A sheet-steel shield keeps falling concrete off a spraying boom. It rests on three supports along the boom; design one that fits all three places. That is 180 a year.

Datum is the boom tube's top, on its centreline. The tube is 160 mm wide, with 12 mm outer corner radii, and can be welded. The shield is 2 mm thick, weighs 38 kg, and its flat roof is 300 mm wide. Its underside must lie 76 mm above the datum. It comes off from above, with no hand able to reach underneath.

Along the boom, keep within 35 mm of the support's middle, as a gusset stands near the foremost one. Allow for 1 kN on one support, from a lump of rebound or somebody leaning on the shield.

A strip folded into an upturned U gives the height and a flat top in one piece, from two bends and no tooling. It is 4 mm S235, laser-cut, and 60 mm long along the boom.

The legs' outer faces are 130 mm apart. The tube's flat top ends 68 mm from the centreline, so legs at 65 mm still stand on the flat, where a plain fillet weld holds them. The height is 76 mm, as asked.

With 1 kN in the middle of the top, taken as a plain 130 mm span, the strip sees 32.5 N m / 160 mm³ = 203 MPa. Steel of 3 mm would see about 360 MPa and stay bent.

Two 9 mm holes, 40 mm either side of the middle, take M8 bolts from above. Weld nuts go under them, so nobody has to hold a nut.

CAD program (FreeCAD, mm):

```python
"""Shield bearer."""

import FreeCAD as App
import Part
from FreeCAD import Vector

CLEAR = {3: 3.4, 6: 6.6, 8: 9, 10: 11, 12: 13.5, 16: 17.5, 20: 22}  # ISO 273, medium
OUTER = (160, 200, 55, 2660)
SHIELD_T = 2
SHIELD_TOP = 178
BEARER_W = 130
BEARER_L = 60
BEARER_T = 4
BEARER_SCREWS = (-40, 40)


def block(length, width, top, r):
    """A block standing on z = 0, its two long top edges rounded."""
    box = Part.makeBox(length, width, top, Vector(-length / 2, -width / 2, 0))
    edges = [e for e in box.Edges
             if abs(e.CenterOfMass.z - top) < 1e-6 and abs(abs(e.CenterOfMass.y) - width / 2) < 1e-6]
    return box.makeFillet(r, edges)


height = SHIELD_TOP - SHIELD_T - OUTER[1] / 2
bearer = block(BEARER_L, BEARER_W, height, 5 + BEARER_T)
bearer = bearer.cut(block(BEARER_L + 2, BEARER_W - 2 * BEARER_T, height - BEARER_T, 5))
for y in BEARER_SCREWS:
    bearer = bearer.cut(Part.makeCylinder(CLEAR[8] / 2, height + 2, Vector(0, y, -1)))

result = bearer
Part.show(result)
```
